We need the insulating handle for one steel lever of 1,000 V pliers: 100,000 a year, two per tool.

Datum: pivot at the origin, handle toward −y, closing plane x = 0, steel symmetrical about z = 0. The bowed steel shank spans:

- y = −14: x 2.8 to 13, z ±5.25
- y = −28: x 5.5 to 14.6, z ±5.25
- y = −59: x 14.7 to 22.1, z ±4.3
- y = −75: x 15.8 to 22.6, z ±3.6
- y = −107: x 11.5 to 17.5, z ±2.5

It ends at y = −111.5. Eight barbs, up to 0.8 mm proud, stand on its faces between y = −76 and −97. A soft layer 1.2 mm thick will later cover the outer half and the end, flush with this part.

The hand squeezes with 580 N at y = −85. A stop must keep it off the steel: 10 mm out from the back, 5 mm above mid-face, its hand side 12 mm from bare steel. The handle must survive a 500 N pull and 10,000 V. Stay on your side of x = 0, and within 120 mm of the pivot.

A bowed, barbed shank rules out a stiff push-on sleeve, so the body is injection-moulded in place. Rigid PVC insulates and carries the pull: the barbs present about 25 mm², so 500 N gives 20 MPa.

The grip follows the shank's bow, about 13 mm wide and up to 15.4 mm thick, and ends at y = −115.3, under the soft layer. The guard is 26 mm across the faces. It stands about 10.2 mm out from the back and 5.3 mm above mid-face. A collar ahead of it brings the insulation from the guard's hand side to bare steel to over 12.5 mm.

The outer half and the end are set back 1.2 mm for the soft layer, with a step at the border.

During moulding the shank's end is free and melt pressure can bend it. Two pins steady it at y = −109 and leave slots of 4 × 1.2 mm, which the soft layer must plug. The part is gated at the guard's tip, so melt runs from thick to thin. Draft is 2°, and 6° on the guard. Cut square, the step at the border and the collar's front end would have none, and the step would drag on the mould over more than 4 mm where it crosses the back and the inner side. So the collar's front end leans back 2° from the parting plane, and the step leans 2° to 4°. This moves the border by up to 0.5 mm at mid-face, and the soft layer's designer is asked to close the second mould on that line. Only the flat at the very end, 1 mm deep in each half of the mould, has no draft.

The part in CadQuery (millimetres):

```python
"""Grip body."""

import math
import cadquery as cq

SHOULDER = 18  # angle of the jaw's heel and of the neck's shoulder, which meet at twice this opening
FAR = 150  # beyond any piece
HEAD_T = 10.5
JAW_W = 12
NECK_X = 2.8
FACE = HEAD_T / 2
HEEL_Y = JAW_W * math.tan(math.radians(SHOULDER))
NECK_BACK = [(JAW_W, -HEEL_Y), (JAW_W, -12), (17, -22)]  # the neck's milled sides run out inside the collar
FORGE_DRAFT, MOULD_DRAFT = 6, 2
SHANK = [(-1, 0, 14, 9.5), (-14, 1.4, 13.6, 7.5), (-28, 5.5, 14.6, 5.4), (-43, 10.3, 18.6, 4.9), (-59, 14.7, 22.1, 4.3), (-75, 15.8, 22.6, 3.6),
         (-91, 13.8, 20.4, 3), (-107, 11.5, 17.5, 2.5)]
SHANK_END = [SHANK[-1], (-110, 11.7, 16.5, 2), (-111.5, 12.7, 15, 1)]
BARBS = [(19, -76, 4.4), (18.2, -83, 4.1), (17.1, -90, 3.8), (16, -97, 3.4)]  # x, y, height: forged on both faces, they key the grip on
BARB_W, BARB_L, BARB_R = 5, 3.5, 1
GRIP = [(-24, 2.3, 16, 7.7), (-41, 7.3, 21, 7.7), (-58, 12, 25, 7.5), (-74, 13.2, 26, 7.1), (-91, 11, 24, 6.6), (-107, 8.7, 21.2, 6.2)]  # heights
GRIP_END = [GRIP[-1], (-111, 8.3, 20.5, 5.9), (-114, 8.3, 18.8, 5.1), (-115.8, 9, 16.6, 3.8), (-116.5, 10.3, 14.6, 2.2)]
GUARD_AT, GUARD_TURN = (2, -25), 15
GUARD_L, GUARD_ROOT, GUARD_TIP, GUARD_EDGE = 24, 8, 6, 1.2
GUARD_H, GUARD_DRAFT, GUARD_CORNERS = 13, 6, (6, 8)
COLLAR = [(10, 1.8, 15.2, 7.5), (9, 1.3, 15.4, 8), (7, 1, 15.2, 8), (5, 0.8, 15.4, 8.3), (3.5, 0.7, 16.5, 9), (2, 0.9, 19, 10)]  # heights
WALL_LEAN = GUARD_H * math.tan(math.radians(MOULD_DRAFT))  # of a drafted wall, over the guard's height
COLLAR_END = 9.95  # the collar's front end at the parting plane, from which it leans back
CUSHION_T = 1.2
BORDER = [(21, -28.5), (16, -32), (14, -39), (15.5, -50), (18.5, -60), (21.5, -72), (21, -84), (17, -96), (12.5, -104)]
BORDER_END = [(11, -105), (5, -104.5)]
BORDER_LEAN = (-1.5 * WALL_LEAN, 1.2 * WALL_LEAN)  # x, y: slanted this way, the step has at least the mould's draft all along
STEADY_AT, STEADY_W, STEADY_L = (14.3, -109), 4, 1.2  # two pins centre the shank's end in the first shot; the cushion plugs their holes


def handle(draft, *runs, full=2):
    """A smooth bar through runs of rounded sections whose sides lean in from the parting plane. The more full, the squarer."""
    bar = cq.Workplane()
    for rows in runs:
        sections = []
        for y, x0, x1, height in rows:
            top = height / (1 - 0.25 ** full)
            lean = top * math.tan(math.radians(draft))
            upper = [(x0, 0), *[(x0 + lean, top)] * full, *[(x1 - lean, top)] * full, (x1, 0)]
            lower = [(x, -z) for x, z in reversed(upper)]
            sections.append(cq.Workplane("XZ", origin=(0, y, 0)).bezier(upper).bezier(lower).wire().val())
        bar = bar.union(cq.Workplane(obj=cq.Solid.makeLoft(sections)))
    return bar


def forged_shank():
    """The bowed bar with its barbs."""
    body = handle(FORGE_DRAFT, SHANK, SHANK_END)
    for x, y, height in BARBS:
        barb = (
            cq.Workplane("XY", origin=(x, y, 0))
            .slot2D(BARB_W, BARB_L)
            .extrude(height, taper=FORGE_DRAFT)
            .faces(">Z").edges().fillet(BARB_R)
        )
        body = body.union(barb).union(barb.mirror("XY"))
    return body


def shank():
    """As forged, but for the faces and sides of its neck."""
    milled = (
        cq.Workplane("XY", origin=(0, 0, -FACE))
        .polyline([(NECK_X, -HEEL_Y), *NECK_BACK, (FAR, -FAR), (NECK_X, -FAR)])
        .close()
        .extrude(2 * FACE)
    )
    return forged_shank().intersect(milled)


def guard():
    """The slip guard, with the collar ahead of it."""
    half = (
        cq.Workplane("XY")
        .polyline([(0, -GUARD_ROOT / 2), (GUARD_L, -GUARD_TIP / 2), (GUARD_L, GUARD_TIP / 2), (0, GUARD_ROOT / 2)])
        .close()
        .extrude(GUARD_H, taper=GUARD_DRAFT)
    )
    for end, radius in zip(("<X", ">X"), GUARD_CORNERS):
        half = half.edges("|Y and >Z").edges(end).fillet(radius)
    half = half.edges("not |Y").filter(lambda edge: edge.Center().z > 1).fillet(GUARD_EDGE)
    ahead = (  # all that lies beyond the collar's drafted front end
        cq.Workplane("YZ")
        .polyline([(COLLAR_END, 0), (COLLAR_END - WALL_LEAN, GUARD_H), (FAR, GUARD_H), (FAR, -GUARD_H), (COLLAR_END - WALL_LEAN, -GUARD_H)])
        .close()
        .extrude(GUARD_L)
    )
    return (
        half.union(half.mirror("XY"))
        .union(handle(MOULD_DRAFT, COLLAR, full=3).cut(ahead))
        .rotate((0, 0, 0), (0, 0, 1), GUARD_TURN)
        .translate((*GUARD_AT, 0))
    )


def cushion_room():
    """All that lies beyond the cushion's border and outside the hard core, and the holes of the steadying pins."""
    core = [[(y + CUSHION_T * (y < GRIP[-1][0]), x0 + CUSHION_T, x1 - CUSHION_T, height - CUSHION_T) for y, x0, x1, height in rows] for rows in (GRIP, GRIP_END)]
    border = (
        cq.Workplane("XY")
        .spline(BORDER)
        .lineTo(*BORDER_END[0])
        .lineTo(*BORDER_END[1])
        .lineTo(0, -FAR)
        .lineTo(FAR, -FAR)
        .close()
        .val()
    )
    beyond = cq.Workplane(obj=cq.Solid.extrudeLinear(border, [], cq.Vector(*BORDER_LEAN, GUARD_H)))
    beyond = beyond.union(beyond.mirror("XY"))
    pin = (
        cq.Workplane("XY", origin=(*STEADY_AT, 0))
        .slot2D(STEADY_W, STEADY_L)
        .extrude(GUARD_H / 2, taper=-MOULD_DRAFT)
    )
    return beyond.cut(handle(MOULD_DRAFT, *core)).union(pin).union(pin.mirror("XY"))


def first_shot():
    """The outer form of the grip body."""
    return handle(MOULD_DRAFT, GRIP, GRIP_END).cut(cushion_room()).union(guard())


result = first_shot().cut(shank())
```
